- Eight lugs round a steriliser's lid take the pull of its swing bolts. With 1,500 machines a year that is 12,000.
- Lid ring: 304 steel, 446 mm outside diameter, 22 mm high.
- Bolt: 12 mm shank, upright when closed, its axis 238 mm from the lid's centre. It swings in from outside.
- Play in the hinge lets the lid sit up to about 2.5 mm to one side before the bolts come up. They should draw it straight.
- Nut: a round foot 22 mm across presses downward. Its side arms begin 3 mm above the foot and turn at up to 15 mm from the bolt's axis. It must not slide outward under load.
- Load: 5.9 kN a bolt, in the cold water test.
- Room below: 7 mm under the ring's lower face.
- Hot, damp, wiped with disinfectant.

The bolt has to enter from the side, yet the nut must not leave that way. So the lug has an open slot with a shallow round seat sunk into its top.

- The slot is 13 mm wide, 0.5 mm clear on each side of the shank, and ends round the bolt's axis. Its mouth flares to 18.8 mm, which catches a bolt 3.4 mm off centre, more than the lid can stray.
- The seat is 23 mm across and 1.5 mm deep. Its outer edge holds the nut's foot, while the nut's arms still turn 1.5 mm above the lug.
- The lug is 44 mm wide and as high as the ring, 22 mm. The pull acts 15 mm from the ring: 5.9 kN × 15 mm = 89 N m, or 25 MPa over that section.

Investment casting in 304 forms slot, flare, seat and the hollow back together, at a number that pays for the tool. The back fits the ring's 223 mm radius for welding. Outer edges are rounded 1.5 mm.

The part in build123d (millimetres):

```python
"""Lid lug."""

from math import radians, tan
from build123d import *

RING_R = 223
BOLT_R = 238
REACH = 15
LUG_W = 44
LUG_SLOT = 13
LUG_FLARE = 5
SEAT_D = 23
SEAT_H = 1.5
CAST_R = 1.5
LID_H = 22


def rod(d, low, high):
    return Solid.make_cylinder(d / 2, high - low, Plane.XY.offset(low))


def ring_block(width, low, high):
    """A block at the bolt circle whose back fits the ring."""
    with BuildPart() as block:
        with Locations((REACH, 0, low)):
            Box(3 * REACH, width, high - low, align=(Align.MAX, Align.CENTER, Align.MIN))
        fillet(block.edges(), CAST_R)
        with Locations((-BOLT_R, 0)):
            add(rod(2 * RING_R, low, high), mode=Mode.SUBTRACT)
    return block.part


with BuildPart() as lug:
    add(ring_block(LUG_W, 0, LID_H))
    with BuildSketch():
        SlotCenterPoint((REACH, 0), (0, 0), LUG_SLOT)
        with Locations((REACH - LUG_FLARE / 2, 0)):  # the flared mouth lets the bolt draw the lid to the middle
            Trapezoid(LUG_SLOT + 2 * LUG_FLARE * tan(radians(30)), LUG_FLARE, 60, rotation=90)
    extrude(amount=LID_H, mode=Mode.SUBTRACT)
    add(rod(SEAT_D, LID_H - SEAT_H, LID_H), mode=Mode.SUBTRACT)  # keeps the nut from sliding off

result = lug.part
```
